Wanted: the hinged lower end of a drone's folding antenna mast, 300 a year.

Measure from the hinge pin, upwards along the mast. The pin is 2 mm thick and fixed in a foot. The swivel turns on it through 90 degrees in a slot 7.1 mm wide, with a floor 3.55 mm below the pin. The mast folds out of the slot's open front; at the back the slot ends in a half round of 3.55 mm radius about the upright mast's axis. A 4 mm rod is glued into the swivel. It ends 2.5 mm below the pin, which passes through the rod too and so keeps it from turning.

A locking collar screws down over the swivel. It has an M7 x 1 inner thread, which lies from 6 to 18 mm above the pin when it is tight.

The rod carries a receiver, and a hand may push that with 5 N, 98 mm up. Outdoor use, dry.

Slot and collar both lead to a 7 mm round piece, so I turn it from 6061-T6, cross-drill it, and anodise it.

A 4.1 mm bore runs right through, with room for glue round the rod. The cross hole is 2.1 mm, so the swivel turns freely on its pin. The M7 x 1 thread runs from 4.5 to 18.5 mm, a little past the collar's at both ends. At its root the wall is thin, about 0.8 mm. The push gives 5 N x 98 mm = 490 N mm, or 35 MPa there, which is fine.

A square lower end would reach 4.8 mm from the pin and jam on the floor at 3.55. Rounded to a 3 mm radius it would still reach 3.58, and foul the floor by 0.03 mm about halfway through the swing, and the slot's round end by as much, even with the mast folded flat. So I round it to 3.3 mm: the end then reaches 0.2 + 3.3 = 3.5 mm and clears both by 0.05.

CAD program (build123d, mm):

```python
"""Mast swivel."""

import math
from build123d import *

PIN_D = 2
SWIVEL_D = 7
SWIVEL_L = 18.5
ROD_D = 4


def outline(*corners):
    """A polygon; a corner's third number is its radius."""
    points, ends, edges = [Vector(c[0], c[1]) for c in corners], [], []
    for corner, before, p, after in zip(corners, points[-1:] + points, points, points[1:] + points[:1]):
        back, on, r = (before - p).normalized(), (after - p).normalized(), corner[2] if len(corner) > 2 else 0
        half = math.radians(back.get_angle(on)) / 2
        ends.append((p + back * (r / math.tan(half)), p + on * (r / math.tan(half))))
        if r:
            edges.append(Edge.make_three_point_arc(ends[-1][0], p + (back + on).normalized() * (r / math.sin(half) - r), ends[-1][1]))
    edges += [Edge.make_line(a[1], b[0]) for a, b in zip(ends, ends[1:] + ends[:1])]
    face = Face(Wire(edges))
    return face if face.normal_at().Z > 0 else -face


def spun(*corners):
    """A half section, in radius and height, ready to revolve about Z."""
    return Plane.XZ * outline(*corners)


r = SWIVEL_D / 2
with BuildPart() as swivel:
    revolve(spun((0, -r + 0.2), (r, -r + 0.2, r - 0.2), (r, SWIVEL_L - 0.7), (r - 0.7, SWIVEL_L), (0, SWIVEL_L)), Axis.Z)
    Cylinder(ROD_D / 2 + 0.05, 2 * SWIVEL_L, mode=Mode.SUBTRACT)
    Cylinder(PIN_D / 2 + 0.05, SWIVEL_D, rotation=(0, 90, 0), mode=Mode.SUBTRACT)

result = swivel.part
```
